This link joins the shoulder and elbow of a desktop robot arm, on parallel M6 pivots 120 mm apart, and 100 are made a year. Along the pivots from the arm's middle plane, a toothed pulley with its own bearing bolts on at 12 mm on the near side (four M3 screws at 12 mm radius, centred by a 45° recess 16.8 mm wide), a second link turns 8 mm away on the far side, and the elbow's fork leaves 7 mm far and 9 mm near; the link takes one flanged 13 × 5 mm bearing at the shoulder and two at the elbow, with 15 × 1.1 mm flanges. It sees up to 1.54 N m from the pulley and, raised to 135°, must press a switch 7.5 to 13.3 mm to the near side and land on a ledge 2.5 to 7 mm to the far side, 17.5 mm below the shoulder axis and 21 to 28 mm behind it. A rod from the second link runs parallel to this one, 24 to 39 mm from its centreline on the upper side; it is 8 mm thick, from 0.8 mm far to 7.2 mm near, and its bearings' flanges add 1 mm on each side.

The bearings settle this link's size more than the load does. The fork leaves 16 mm for the nose. I take 12 of them, from 5 mm far to 7 mm near, which leaves 2 mm on each side for the bearings' flanges. It tapers from 25 mm deep at the hub to 18.6 mm at the nose. At the hub's edge 1.54 N m gives 1540 / 1200 mm³ = 1.3 MPa, so printed PETG is ample. A shallow groove runs along the underside.

The square hub rises to the pulley at 12 mm, with a conical spigot to centre it and four threaded inserts. On the far side the bearing is sunk in a 2.4 mm pocket, so that its flange doesn't stand out toward the second link.

Two ears leave the hub: a 3 mm one on the near side for the switch and a 2.8 mm one on the far side for the ledge. The parallel rod passes between them, with 1.4 mm to spare on the far side and 1.8 mm on the near side. Its bearings' flanges leave only 0.4 and 0.8 mm sideways, and pass just 0.2 mm beyond the ears' tips, so neither ear can grow longer, or much thicker inward. The far side lies on the print bed, with support under the switch ear and in the pocket. Both seats are then reamed to 12.95 mm.

The model, in OpenSCAD:

```openscad
// Upper arm. A tapered, chamfered beam with a square hub for its pulley.

$fn = 96;
eps = 0.01;

LINK = 120;                 // upper arm, forearm and all three rods, pivot to pivot
CRANK = 39;                 // the lever, which is the second link on the shoulder: from there to its rod's pivot
UPPER_RANGE = [0, 135];
LEVER_RANGE = [70, 196];    // the lever's angles, from the horizontal
M3_INSERT = 4;
LEAD = 0.4;                 // lead-in of seats and bores
BEARING_D = 13;             // F686
FLANGE_D = 15;
PRESS = 0.05;               // interference of a bearing, bush or spindle in its reamed seat
SEAT = BEARING_D - PRESS;
RELIEF = 0.4;               // under one flange of a pair, so that the bolt never loads the balls
CHEEK_IN = 20;
SHIM = 1;
HUB_POCKET = 2.4;           // sinks the upper arm's inner bearing, and centres the hub spacer
POCKET_D = FLANGE_D + 0.4;
PULLEY_T = 7;
PULLEY_OUT = CHEEK_IN - SHIM;
PULLEY_IN = PULLEY_OUT - PULLEY_T;
HUB_SCREW_R = 12;
SPIGOT_R = 8.3;             // 45 degree cone that centres an arm pulley
SPIGOT_L = 1;
HUB_HALF = 12.5;
HUB_CORNER = 2;
NOSE_HALF = 9.3;
UPPER_FAR = -5;
UPPER_NEAR = 7;
LEVER_HUB = 16;
LEVER_FLANK = [[6.6, LEVER_HUB], [CRANK + 3, 6.5]];
FLAG_L = 31;                // the upper arm's switch flag and stop lug
FLAG_T = 3;
STOP_T = 2.8;
CHAMFER = 1.5;
FLAG_R = 1.5;

function turned(points, angle) =
    [for (p = points) [p.x * cos(angle) - p.y * sin(angle), p.x * sin(angle) + p.y * cos(angle)]];

// A closed outline from its half above the X axis.
function both_sides(points) =
    concat(points, [for (i = [len(points) - 1 : -1 : 0]) [points[i].x, -points[i].y]]);

// The arc that rounds corner b of a clockwise outline, between its neighbours a and c.
function rounded(a, b, c, r, steps = 32) =
    let (
        u = (a - b) / norm(a - b),
        v = (c - b) / norm(c - b),
        half = acos(u * v) / 2,
        centre = b + (u + v) / norm(u + v) * r / sin(half),
        first = b + u * r / tan(half) - centre,
        start = atan2(first.y, first.x),
        sweep = 180 - 2 * half
    )
    [for (i = [0 : steps])
        let (t = start - sweep * i / steps)
        centre + r * [cos(t), sin(t)]];

// A hole along Z. An end with a lead-in, even of 0, is an open mouth; the others are flat floors.
module bore(d, z0, z1, low = undef, high = undef) {
    translate([0, 0, z0])
        cylinder(h = z1 - z0, r = d / 2);
    if (!is_undef(low))
        translate([0, 0, z0 - eps])
            cylinder(h = low + eps, r1 = d / 2 + low + eps, r2 = d / 2);
    if (!is_undef(high))
        translate([0, 0, z1 - high])
            cylinder(h = high + eps, r1 = d / 2, r2 = d / 2 + high + eps);
}

// For two flanged bearings.
module bearing_seat(z0, z1) {
    bore(SEAT, z0, z1 - RELIEF, LEAD, LEAD);
    bore(FLANGE_D + 0.2, z1 - RELIEF, z1, high = 0);
}

hub = HUB_HALF;
flat = HUB_HALF - HUB_CORNER;
nose = NOSE_HALF;
middle = (UPPER_FAR + UPPER_NEAR) / 2;

module beam_outline() {
    polygon(both_sides([[LINK + nose, 4], [LINK + 4, nose], [flat, hub], [0, hub]]));
}

module beam() {
    hull() {
        translate([0, 0, UPPER_FAR + CHAMFER])
            linear_extrude(UPPER_NEAR - UPPER_FAR - 2 * CHAMFER)
                beam_outline();
        translate([0, 0, UPPER_FAR])
            linear_extrude(UPPER_NEAR - UPPER_FAR)
                offset(delta = -CHAMFER)
                    beam_outline();
    }
}

// With the arm at 135 degrees the flag's flank lies as the lever's does at 196:
// the near flag presses the switch, its twin on the far side lands on the ledge
module flag_outline() {
    p0 = LEVER_FLANK[0];
    p1 = LEVER_FLANK[1];
    flag = turned([
        p0,
        [FLAG_L, p0.y + (p1.y - p0.y) * (FLAG_L - p0.x) / (p1.x - p0.x)],
        [FLAG_L - 3, 5]
    ], LEVER_RANGE[1] - UPPER_RANGE[1]);
    polygon(concat(
        [[-hub, flat], flag[0]],
        rounded(flag[0], flag[1], flag[2], FLAG_R),
        [flag[2], [flat, hub], [0, 0]]
    ));
}

difference() {
    union() {
        beam();
        translate([0, 0, UPPER_FAR])
            linear_extrude(PULLEY_IN - UPPER_FAR)
                polygon(both_sides([[hub, flat], [flat, hub], [-flat, hub], [-hub, flat]]));
        translate([0, 0, PULLEY_IN - FLAG_T])
            linear_extrude(FLAG_T)
                flag_outline();
        translate([0, 0, UPPER_FAR])
            linear_extrude(STOP_T)
                flag_outline();
        // spigot, its cone carried on down into the hub
        translate([0, 0, PULLEY_IN - SPIGOT_L])
            cylinder(h = 2 * SPIGOT_L, r1 = SPIGOT_R + SPIGOT_L, r2 = SPIGOT_R - SPIGOT_L);
    }

    // groove along the underside
    translate([45, 0, 0])
        rotate([90, 0, 90])
            linear_extrude(102 - 45)
                polygon([[-hub, middle - 5], [5 - hub, middle], [-hub, middle + 5]]);

    bore(POCKET_D, UPPER_FAR, UPPER_FAR + HUB_POCKET, low = LEAD);
    bore(SEAT, UPPER_FAR + HUB_POCKET, PULLEY_IN + SPIGOT_L, low = LEAD, high = 0);
    for (k = [0 : 3])
        rotate(45 + 90 * k)
            translate([HUB_SCREW_R, 0, 0])
                bore(M3_INSERT, PULLEY_IN - 5.5, PULLEY_IN, high = 0);
    translate([LINK, 0, 0])
        bearing_seat(UPPER_FAR, UPPER_NEAR);
}
```
